Inside a culture vessel, a drive stub points down from the lid, and this shaft carries the impeller below it. Heights are from the stub's lower end: the stub is 9.95 mm across and free for 44 mm upward, with a flat 0.5 mm deep from 12 to 22 mm, and the vessel's floor lies 166 mm below. The impeller's hub is 28 mm long, bored 19.2 mm, with an M4 screw at mid-length; its underside must be settable anywhere from 138 mm below to 13 mm below, and a 3 mm stop ring is welded on under the lowest place. The drive turns at up to 500 rpm and slips at 0.23 N m. Culture and 121 °C steam touch everything; 300 a year.

The hub's bore calls for a bar just under 19.2 mm, so the shaft is turned from 19.05 mm 316L and electropolished. It is 183 mm long: 25 mm overlap the stub, and the lower end stays 8 mm off the floor.

A 10 mm reamed bore takes the stub. The wall there is 4.5 mm, enough for six turns of an M4 set screw. The screw sits 8 mm below the top and lands on the stub's flat.

The impeller's screw runs in a keyway along one side, 4.76 mm wide, 1.5 mm deep and 132 mm long. It covers the full 125 mm of adjustment. Torque passes through the side of the slot, about 0.23 / 0.0095 = 24 N, so the impeller cannot creep round. Screw marks stay at the bottom of the slot, where they cannot jam the sliding hub.

CAD program (CadQuery, mm):

```python
"""Stirrer shaft. It runs down from z = 0 at its top, which lies 25 mm above the stub's lower end."""

from math import radians, tan
import cadquery as cq

M4 = (4, 0.7)
LID_Z = 295
IMPELLER_H = 28
SHAFT_D = 10
SHAFT_END = -55

HUB_D = 19.05
HUB_DEPTH = 25
STIRRER_H = LID_Z + SHAFT_END + HUB_DEPTH - 82
STOP_RING_Z, STOP_RING_H, IMPELLER_Z = 17 - STIRRER_H, 3, -10 - IMPELLER_H
IMPELLER_DROP = IMPELLER_Z - STOP_RING_Z - STOP_RING_H
KEYWAY_W, KEYWAY_DEPTH, KEYWAY_RUN, KEYWAY_Z = 4.763, 1.5, IMPELLER_DROP + 2, IMPELLER_Z + (IMPELLER_H - IMPELLER_DROP) / 2  # the impeller's set screw runs in it

shaft = cq.Workplane("XY").circle(HUB_D / 2).extrude(-STIRRER_H).faces("|Z").edges().chamfer(0.8)

keyway = (
    cq.Workplane("YZ", origin=(HUB_D / 2, 0, KEYWAY_Z))
    .slot2D(KEYWAY_RUN + KEYWAY_W, KEYWAY_W, 90)
    .extrude(-KEYWAY_DEPTH)
)

# the shaft's bore, with a drilled floor
bore_r, bore_depth = SHAFT_D / 2, HUB_DEPTH + 1
bore = (
    cq.Workplane("XZ")
    .polyline([(0, 0), (bore_r, 0), (bore_r, -bore_depth), (0, -bore_depth - bore_r / tan(radians(59)))])
    .close()
    .revolve(360, (0, 0, 0), (0, 1, 0))
)

# the set screw's hole opens into the bore
screw_hole = cq.Workplane("YZ", origin=(HUB_D / 2, 0, -8)).circle(M4[0] / 2).extrude(-6)

result = shaft.cut(keyway).cut(bore).cut(screw_hole)
```
